This is the measuring barrel of a hand pump for laboratory reagents. A piston stroke of 94.0 mm must deliver 25 ml, within 0.5%.

All heights are from the flat floor of the fluoropolymer valve block on which the barrel stands. The block's socket is 21.5 mm in diameter and 9 mm deep, with a tapered mouth. The barrel must seal there without a gasket. A protective tube surrounds it, 22.6 mm wide at its narrowest, halfway up. At 135.0 mm an O-ring of 19 × 2 mm lies on the barrel's end and holds it down.

The piston's fluoropolymer lip is 0.1 mm larger than the bore. It runs from 5.5 to 99.5 mm, and the user often takes it out and puts it back from above. Pressure reaches 1.2 bar. The barrel holds water, ethanol, dilute acids except hydrofluoric, and bleach, and is steamed empty at 121 °C. Production is 20,000 a year.

The bore follows from the dose: 25,000 mm³ over 94.0 mm is 266 mm², which is 18.4 mm in diameter. An error of 0.5% in volume is only 0.05 mm of diameter, so the bore is honed.

Borosilicate glass resists these reagents, hardly grows with temperature and gives the lip a hard, smooth track. The barrel is cut from drawn tube of 22 mm, which leaves 0.3 mm to the protective tube all round.

As drawn, the outside is not accurate enough to seal. The lowest 10 mm is therefore ground to 21.7 mm, 0.2 mm larger than the socket, and pressed in. A small taper at the bottom starts it without scraping the block. The wall there is 1.65 mm, and 1.2 bar stresses it by 0.12 × 9.2/1.65 = 0.7 MPa, very little for glass.

At the top, the bore opens to 19 mm over the last millimetre. This leads the 18.5 mm lip in each time the piston goes back.

The part in OpenSCAD (millimetres):

```openscad
// Cylinder. Its foot is ground to fit the block; its mouth leads the lip in.

$fn = 96;

RIM_Z = 240;
FLOOR_H = 41;
BORE = 18.4;
GLASS_D = 22;
FOOT_D = 21.7;
FOOT_L = 10;
MOST_ML = 25;
PER_ML = 1000 / (PI / 4 * pow(BORE, 2));
STOP_THREAD = 10;
SLEEVE_Z = 294.5;
SCALE_H = 17.5;
FLOOR_Z = RIM_Z + FLOOR_H;
STROKE = MOST_ML * PER_ML;
STOP_Z = SLEEVE_Z + SCALE_H + STROKE;
GLASS_L = STOP_Z + STOP_THREAD - FLOOR_Z;

rotate_extrude()
    polygon([
        [BORE / 2, 0],
        [FOOT_D / 2 - 0.3, 0],
        [FOOT_D / 2, 0.8],
        [FOOT_D / 2, FOOT_L],
        [GLASS_D / 2, FOOT_L],
        [GLASS_D / 2, GLASS_L],
        [BORE / 2 + 0.3, GLASS_L],
        [BORE / 2, GLASS_L - 1]
    ]);
```
